A small push-pull bar makes a robot's hand nod: a drive in the forearm works it through a crank.

- It joins two parallel steel pins, 6 mm in diameter and 75.5 mm apart. The crank and the hand's lever are equally long, so this distance must be kept closely.
- Each pin leaves 5 mm between its head and the part it is screwed into; the bar needs some side play there.
- Load: 523 N, pushing and pulling, while it swings up to 55 degrees either way on both pins.
- It can't be greased in service.
- 200 a year, indoors.

With no grease allowed, the pins run in dry composite bushes, 6 mm inside and 8 outside. Aluminium would wear on steel, so the link only holds them. It is milled from 7075-T6, and both 8 mm holes are reamed in one clamping to keep their distance.

The thickness is 4 mm, the bushes' own width, which leaves 0.5 mm of play on each side. A bush sees 523 / (6 × 4) = 22 MPa. The eyes are 13 mm across, so 2.5 mm of metal stands on either side of the hole: 20 mm², or 26 MPa.

Between the eyes the bar narrows to 8 mm, as the eyes set the load and not the shank. That still gives 32 mm² and 16 MPa. In pushing it would buckle sideways at about π² × 71,000 × 43 / 75.5² = 5.3 kN, ten times the load. Wide radii lead from shank to eyes.

CAD program (OpenSCAD, mm):

```openscad
// Wrist link.

$fn = 96;

eps = 0.01;

FOREARM = 108;
WRIST_DRIVE_Z = -32.5;
WRIST_BUSH = [6, 8, 4];

length = FOREARM + WRIST_DRIVE_Z;
end_r = 6.5;
hollow = [14, 10];
hollow_r = 10;

// Where the straight flank leaves the round end for the hollow
flank = atan2(hollow.y, hollow.x) - acos((end_r + hollow_r) / norm(hollow));

function arc(centre, r, from, to, steps = 48) =
    [for (i = [0:steps]) let (t = from + (to - from) * i / steps) centre + r * [cos(t), sin(t)]];

// An outline that is the same on both sides, from its right half, given bottom to top.
// The half starts and ends on the centre line.
function both(half) =
    concat(half, [for (i = [len(half) - 2:-1:1]) [-half[i].x, half[i].y]]);

module outline() {
    polygon(both(concat(
        arc([0, 0], end_r, -90, flank),
        arc(hollow, hollow_r, 180 + flank, 180),
        arc([hollow.x, length - hollow.y], hollow_r, 180, 180 - flank),
        arc([0, length], end_r, -flank, 90)
    )));
}

module drill(places, d, depth) {
    for (p = places)
        translate([p.x, p.y, -eps])
            cylinder(d = d, h = depth + 2 * eps);
}

difference() {
    linear_extrude(WRIST_BUSH[2]) outline();
    drill([for (y = [0, length]) [0, y]], WRIST_BUSH[1], WRIST_BUSH[2]);
}
```
